An electric actuator has a wedge-shaped side pocket for its connector board, open at the front. This part closes the pocket against spray and carries the cable socket.

Datum: the actuator's axis and the pocket's ledge; "out" is away from the axis.

- Opening above the ledge: a straight-sided taper from 25.5 to 87.7 mm out. It spans 8.2 mm above to 12.5 mm below the axis at the inner end, and 2.0 above to 3.2 below at the tip, with 0.6 mm corners there.
- The recess is 4.5 mm deep near the inner end and 2.5 mm at the tip.
- Behind the ledge the pocket is 0.7 mm smaller at the top, bottom and tip. At the inner end there is no ledge.
- The board, 22 mm wide and 1.6 mm thick, ends 0.2 mm behind the ledge, centred 62 mm out and 1.5 mm below the axis. Its front end needs holding.
- Socket: M8 x 1 panel type, 12 mm sealing washer in front, 13 mm nut behind, facing forwards.
- The cover stays shut for life; 20,000 a year.

Since it never has to open again, the cover is glued in with epoxy, which also seals it. It is moulded in PA6-GF30.

- **Plate.** It is 2.5 mm thick, so it lies flush at the tip of the recess. Its outline is about 0.1 mm smaller than the opening all round, which leaves room for the glue.
- **Socket hole.** The 8.3 mm hole sits 42 mm out and 1.7 mm below the axis. That is mid-height, at a place where the pocket behind is still about 15 mm high, enough for the corners of the 13 mm nut.
- **Board frame.** A low frame, 2.5 mm high, stands on the inner face. Its slot is 22.3 x 1.9 mm, so the board's end slips in with 0.3 mm of play as the cover closes. It starts just beyond the nut's corners.

Plate, hole and frame all lie in the direction of draw, so the mould needs no slides.

CAD program (CadQuery, mm):

```python
"""Wedge cover. Closes the wedge's front and carries the socket."""

import cadquery as cq

WEDGE_ROOT = 31
WEDGE_TIP = 89
WEDGE_TOP = (9, 3.2)
WEDGE_BOTTOM = (-13, -4.3)
POCKET_ROOT = 25.5
COVER_T = 2.5
SOCKET_AT = (-42, -1.7)
SOCKET_HOLE = 8.3
BOARD_W = 22
BOARD_T = 1.6
BOARD_AT = (-62, -1.5)


def wedge_at(sizes, reach):
    return sizes[0] + (sizes[1] - sizes[0]) * (reach - WEDGE_ROOT) / (WEDGE_TIP - WEDGE_ROOT)


def wedge_section(inset=0.0, root=POCKET_ROOT):
    tip = WEDGE_TIP - inset
    points = [(-r, wedge_at(WEDGE_TOP, r) - inset) for r in (root, tip)]
    points += [(-r, wedge_at(WEDGE_BOTTOM, r) + inset) for r in (tip, root)]
    return (
        cq.Sketch()
        .polygon(points + points[:1])
        .vertices("<X")
        .fillet(max(1.8 - inset, 0.6))
        .reset()
    )


def board_holder():
    """A low frame that takes one end of the connector board."""
    return (
        cq.Workplane("XY")
        .center(*BOARD_AT)
        .rect(BOARD_W + 2.3, BOARD_T + 2.3)
        .rect(BOARD_W + 0.3, BOARD_T + 0.3)
        .extrude(2.5)
    )


cover = (
    cq.Workplane("XY")
    .placeSketch(wedge_section(1.45, POCKET_ROOT + 0.15))
    .extrude(COVER_T)
    .faces(">Z")
    .workplane(origin=(0, 0, 0))
    .pushPoints([SOCKET_AT])
    .hole(SOCKET_HOLE)  # for an M8 x 1 panel socket
    .union(board_holder().translate((0, 0, -2.5)))
)

result = cover
```
